A camera's turntable needs a vertical shaft that carries the arm and lets cables through. Heights z are from the shelf, angles about the axis.
- Bearings: two 6802 (15 x 24 x 5), lower faces at z 24 and 33.5. Their housing ends at z 41.
- A spring washer, shim and standard 15 mm circlip preload the lower inner ring from below; the circlip's lower face is at z 21.2. The inner rings must be able to slide.
- Arm: seat at z 46, with a 14 mm centring hole 2.8 deep; three M3 screws from above on radius 14.5, at 30, 150 and 270°.
- Belt pulley: same seat, centred on a 38 mm diameter; three M3 screws on radius 14.5, at 90, 210 and 330°. A 2.5 mm dowel at 0° aligns both.
- Cables: a plug 7.5 mm across, with rubber bushes for a 9 mm hole at both ends.
- Load: 0.6 kg on the arm's seat, 15 N sideways from the belt, and 0.31 N m from pulley to arm.
- 3,000 a year.

Bearing seat, shoulder and flange must run true to each other, so the spindle is turned from bar. Free-cutting steel is strong enough: the torque passes from pulley to arm through the flange, so the tube below is left with the weight, the belt's 15 N and the spring's preload, and even at the circlip groove its wall is 2.65 mm.

The 9 mm bore takes the bushes and runs right through. The seat is 14.985 mm, a sliding fit, because the spring can only take out the bearings' play if the inner rings move. The upper ring stops on a 17.5 mm neck at z 38.5, which touches the inner ring alone.

Above it, a flange 38 mm across and 4 mm thick starts at z 42, 1 mm clear of the housing. Its edge centres the pulley, and a 13.97 mm pilot, 2 mm high, centres the arm. Six M3 holes alternate on one circle, so pulley and arm share the same face, and the arm can come off while the pulley stays. The dowel is a press fit in its 2.48 mm hole.

CAD program (OpenSCAD, mm):

```openscad
// Pan spindle.

$fn = 96;
eps = 0.01;

TIGHT = 0.02;
CABLE_BORE = 9;
BEARING_W = 5;
RING_T = 1;
GROOVE_W = 1.1;
SEAT_PLAY = 0.015;  // comes off the bearing seat (g7), so that the spring washer can slide the inner rings
PAN_BEARING = [15, 17.9, 24];  // 6802: bore, inner ring's shoulder, outside
PAN_BEARING_Z = [24, 33.5];
PAN_CLIP_GROOVE_D = 14.3;
PAN_WAVE_H = 0.8;
PAN_SHIM_T = 1;
PAN_CLIP_Z = PAN_BEARING_Z[0] - PAN_WAVE_H - PAN_SHIM_T - RING_T;
SPINDLE_END = 19.8;
SPINDLE_BORE = CABLE_BORE;
SPINDLE_NECK_D = 17.5;
SPINDLE_FLANGE_D = 38;
SPINDLE_FLANGE_Z = [42, 46];
SPINDLE_PILOT_D = 14;
SPINDLE_PILOT_H = 2;
SPINDLE_BOLT_R = 14.5;
FOOT_SCREWS = [30, 150, 270];
PULLEY_SCREWS = [90, 210, 330];
PAN_DOWEL_D = 2.5;

bore = SPINDLE_BORE / 2;
top = SPINDLE_FLANGE_Z[1] + SPINDLE_PILOT_H;

// The spindle's outside from its lower end up, as [radius, z].
function spindle_profile() =
    let (
        r = (PAN_BEARING[0] - SEAT_PLAY) / 2,
        neck = SPINDLE_NECK_D / 2,
        flange = SPINDLE_FLANGE_D / 2,
        pilot = SPINDLE_PILOT_D / 2 - 0.015,
        shoulder = PAN_BEARING_Z[1] + BEARING_W,
        low = SPINDLE_FLANGE_Z[0],
        high = SPINDLE_FLANGE_Z[1],
        groove = PAN_CLIP_Z
    )
    [
        [r - 0.4, SPINDLE_END], [r, SPINDLE_END + 0.4],
        [r, groove], [PAN_CLIP_GROOVE_D / 2, groove],
        [PAN_CLIP_GROOVE_D / 2, groove + GROOVE_W], [r, groove + GROOVE_W],
        [r, shoulder], [neck, shoulder], [neck, low],
        [flange - 0.4, low], [flange, low + 0.4],
        [flange, high - 0.4], [flange - 0.4, high],
        [pilot, high], [pilot, top - 0.4], [pilot - 0.4, top]
    ];

// A hole through the flange, on the bolt circle.
module flange_hole(angle, d) {
    rotate([0, 0, angle])
        translate([SPINDLE_BOLT_R, 0, SPINDLE_FLANGE_Z[0] - eps])
            cylinder(d = d, h = 5 + eps);
}

module spindle() {
    difference() {
        rotate_extrude()
            polygon(concat(spindle_profile(), [
                [bore + 0.5, top], [bore, top - 0.5],
                [bore, SPINDLE_END + 0.5], [bore + 0.5, SPINDLE_END]
            ]));
        for (angle = concat(FOOT_SCREWS, PULLEY_SCREWS))
            flange_hole(angle, 3);
        flange_hole(0, PAN_DOWEL_D - TIGHT);
    }
}

spindle();
```
